The left hip of a humanoid has three drives in series, and this part joins the output of the first to the housing of the second. Take the centre of the first output's face as datum: its axis points outward and 30 degrees down, and the face has six M6 threads on a 52 mm circle, a 30 mm pilot 1.5 mm high, two 6 mm dowels standing 4 mm out on the same circle, and a 5 mm cable leaving its centre that must reach the back of the second drive. The second drive's axis runs fore and aft, 47.5 mm outboard and 42 mm below; its 108 mm housing has its front 30 mm ahead of the datum, with six M5 threads on a 99 mm circle and a 90 mm bearing 2 mm proud, and the leg's yoke swings round it outside a 58.5 mm radius; each drive peaks at 360 N m, and 300 brackets are made a year.

Two large drives must sit as close as they can, so the bracket is little more than a drum with a flat foot, milled from solid 7075-T6.

The drum has a 108.2 mm bore and a 57 mm outer radius, which leaves 1.5 mm to the yoke. A 5 mm ring at its front takes the second drive's screws.

The drum's axis lies 62.1 mm from the foot's face, so only 8.0 mm of metal remains between face and bore. The M6 button heads are 3.3 mm high and must lie below the bore, which sets the floor under them at 4.4 mm. They are driven before the second drive goes in, through 11 mm bores that run on through the drum's far wall.

Two dowel holes take the torque: 360 / (2 x 0.026) = 6.9 kN each, or 288 MPa on 4 mm of pin. A 9 mm wide groove leads the cable from the foot's centre to the back.

The model, in CadQuery:

```python
"""Left hip bracket. A foot on the pitch output, and the drum that holds the roll drive. Its screws are reached through the drum."""

import math
import cadquery as cq

CLEARANCE = {5: 5.5, 6: 6.6}  # ISO 273, medium
SUNK_HEAD = {5: 9.3}  # ISO 14581

# Large drive
DRIVE_D = 108
SEAT = 5  # thickness of the frame that it is bolted to
ROLLER_D = 90  # crossed roller bearing, outside
TUBE_D = 10  # cable tube, outside
MOUNT_SIZE, MOUNT_COUNT, MOUNT_CIRCLE = 5, 6, 99  # screws into the housing
OUTPUT_SIZE, OUTPUT_COUNT, OUTPUT_CIRCLE = 6, 6, 52  # screws into the output flange
PILOT = 30
DOWEL_D, DOWEL_LENGTH = 6, 10  # ISO 8734, one diameter deep in the output flange
PROUD = 2  # the output bearing stands so far out of the housing, into a recess of the frame
NOSE = SEAT + 1

PILOT_HEIGHT = 1.5
HIP_X, HIP_CANT = 135, 30
HIP_FACE = cq.Vector(87.5, 0, 42)  # output face of the hip pitch drive, from the middle between the hips
SLEEVE = 3  # wall of a collar round a drive
HIP_ROLL_FACE = -36
BORE_PLAY = 0.2  # round a drive's housing
CORNER = {16: 8.5}  # inside radius left for each size of cutter
HIP_FOOT = (-36, 46, 33)
HIP_FLOOR = 4.4
HEAD_BORE, REACH = 11, 120  # for the heads of the output screws, and the key

HIP_AXIS = cq.Vector(math.cos(math.radians(HIP_CANT)), 0, -math.sin(math.radians(HIP_CANT)))

centre = cq.Vector(HIP_X, 0, 0) - HIP_FACE
up = HIP_AXIS.cross(cq.Vector(0, 1, 0))
below, above, back = HIP_FOOT
front = HIP_ROLL_FACE + 1
foot = [(p.x, p.z) for p in (up * below, up * above, up * (above - 6) + HIP_AXIS * 50, up * below + HIP_AXIS * 50)]

# Drum and foot, with the inside corners between them rounded
drum = cq.Workplane("XZ", origin=(centre.x, front, centre.z)).circle(DRIVE_D / 2 + SLEEVE).extrude(front - back)
bracket = (
    cq.Workplane("XZ", origin=(0, front, 0))
    .polyline(foot).close()
    .extrude(front - back)
    .union(drum)
)
middle = (front + back) / 2
bracket = bracket.edges(
    cq.selectors.NearestToPointSelector((-9.2, middle, -36.3))
    + cq.selectors.NearestToPointSelector((57.3, middle, 14.2))
).fillet(CORNER[16])

# The bore that takes the roll drive from behind, and the ring that it is screwed to
roll = cq.Workplane(cq.Plane(origin=(centre.x, HIP_ROLL_FACE, centre.z), xDir=HIP_AXIS, normal=(0, -1, 0)))
bracket = (
    bracket
    .cut(roll.circle(ROLLER_D / 2 - 2).extrude(-NOSE))
    .cut(roll.workplane(offset=PROUD - NOSE).circle((ROLLER_D + BORE_PLAY) / 2).extrude(-PROUD))
    .cut(roll.workplane(offset=-NOSE).circle((DRIVE_D + BORE_PLAY) / 2).extrude(-70))
)
bracket = (
    bracket.copyWorkplane(roll.workplane(offset=-1))
    .polarArray(MOUNT_CIRCLE / 2, 180 / MOUNT_COUNT, 360, MOUNT_COUNT)
    .cskHole(CLEARANCE[MOUNT_SIZE], SUNK_HEAD[MOUNT_SIZE] + 0.4, 90, depth=SEAT)
)

# Pilot, cable hole, dowel holes and bolt circle for the output of the pitch drive
pitch = cq.Workplane(cq.Plane(origin=(0, 0, 0), xDir=(0, 1, 0), normal=HIP_AXIS))
bracket = (
    bracket
    .cut(pitch.circle(PILOT / 2).extrude(PILOT_HEIGHT + 0.5))
    .cut(pitch.circle((TUBE_D + 1.5) / 2).extrude(HIP_FLOOR + 20))
    .cut(
        pitch.polarArray(OUTPUT_CIRCLE / 2, 120, 120, 2)
        .circle((DOWEL_D + 0.05) / 2)
        .extrude(DOWEL_LENGTH - DOWEL_D + 0.3)
    )
    .cut(
        pitch.polarArray(OUTPUT_CIRCLE / 2, 30, 360, OUTPUT_COUNT)
        .circle(CLEARANCE[OUTPUT_SIZE] / 2)
        .extrude(HIP_FLOOR)
    )
    .cut(
        pitch.workplane(offset=HIP_FLOOR)
        .polarArray(OUTPUT_CIRCLE / 2, 30, 360, OUTPUT_COUNT)
        .circle(HEAD_BORE / 2)
        .extrude(REACH)
    )
)

# Cable groove, open at the back
groove_centre = HIP_AXIS * 16.5
groove = (
    cq.Workplane("XZ", origin=(groove_centre.x, -7, groove_centre.z))
    .slot2D(27, 9, -HIP_CANT)
    .extrude(-7 - back)
)
bracket = bracket.cut(groove)

result = bracket
```
